Four hangers carry a mower's cutting deck, one near each corner. Each needs an anchor on the deck's flat steel top, 3 mm thick. Under the middle of each anchor a 30 mm square steel tube runs across the machine, welded to the deck from below.

1. The hanger's pin is horizontal and crosswise, 25.9 mm above the deck's top.
2. The pin is an M8 × 20 bolt. It clamps a bush and washer, together 12 mm long, against the inboard side of the anchor, and the hanger turns on the bush.
3. The hanger is 8 mm thick, with a 15 mm end radius. Its middle runs 6 mm from the anchor's face.
4. It pulls up with at most 850 N, leaning up to 11 degrees fore or aft.
5. The bolt must not work loose under engine vibration.
6. Wet clippings lie on the deck. 1,200 a year.

Of the 20 mm bolt, 8 mm is left for the anchor. An 8 mm plate, tapped M8 right through, uses all of it and gives one diameter of thread. No nut is needed behind. The bolt carries a locking patch against vibration.

The plate is laser-cut from S235 and welded upright on the deck. The hanger pulls 10 mm off its mid-plane, which bends the foot with 850 × 10 = 8.5 N m. With a foot 50 mm long that is 16 MPa. The long foot also crosses the 30 mm tube under the deck and passes it by 10 mm at each end, so that both walls of the tube take the pull and not the 3 mm deck alone. It resists the fore-and-aft part of a leaning hanger too.

Above the foot the sides taper, and the top ends 15 mm above the pin with 12 mm corners. That leaves 11 mm of steel above the thread to take the pull.

CAD program (CadQuery, mm):

```python
"""Deck lug. The pin's axis is the origin and y points up; the foot stands on the deck's top at y = -25.9."""

import math
import cadquery as cq

RAIL = 40
SIDE_TOP = 315
RAIL_Z = SIDE_TOP - RAIL / 2
DECK_Z = 150
LINK_T = 8
LINK_W = 30
LINK_THREAD = 8
LONG_ARM, CRANK_DROOP, HANGER_L, LUG_BACK = 115, 10, 100, 100  # the crank that carries the hanger: its long arm and its droop in degrees; the hanger's length; how far the lug's pin lies behind the crank's pivot
DECK_LUG_W = 50


def sin(a):
    return math.sin(math.radians(a))


def cos(a):
    return math.cos(math.radians(a))


def step(p, length, angle):
    return (p[0] + length * cos(angle), p[1] + length * sin(angle))


def lug_z(turn):
    """The height of the lug's pin; turn raises the crank's long arm, which holds the hanger's upper end."""
    tip = step((0, RAIL_Z), LONG_ARM, 180 + CRANK_DROOP - turn)
    return tip[1] - math.sqrt(HANGER_L**2 - (tip[0] + LUG_BACK) ** 2)


LUG_Z = lug_z(0)

foot = DECK_Z - LUG_Z

result = (
    cq.Workplane("XY")
    .polyline([(-DECK_LUG_W / 2, foot), (DECK_LUG_W / 2, foot), (11, LINK_W / 2), (-11, LINK_W / 2)])
    .close()
    .extrude(LINK_T)
    .edges("|Z")
    .edges(">Y")
    .fillet(12)
    .faces(">Z")
    .workplane(origin=(0, 0, 0))
    .hole(LINK_THREAD)
)
```
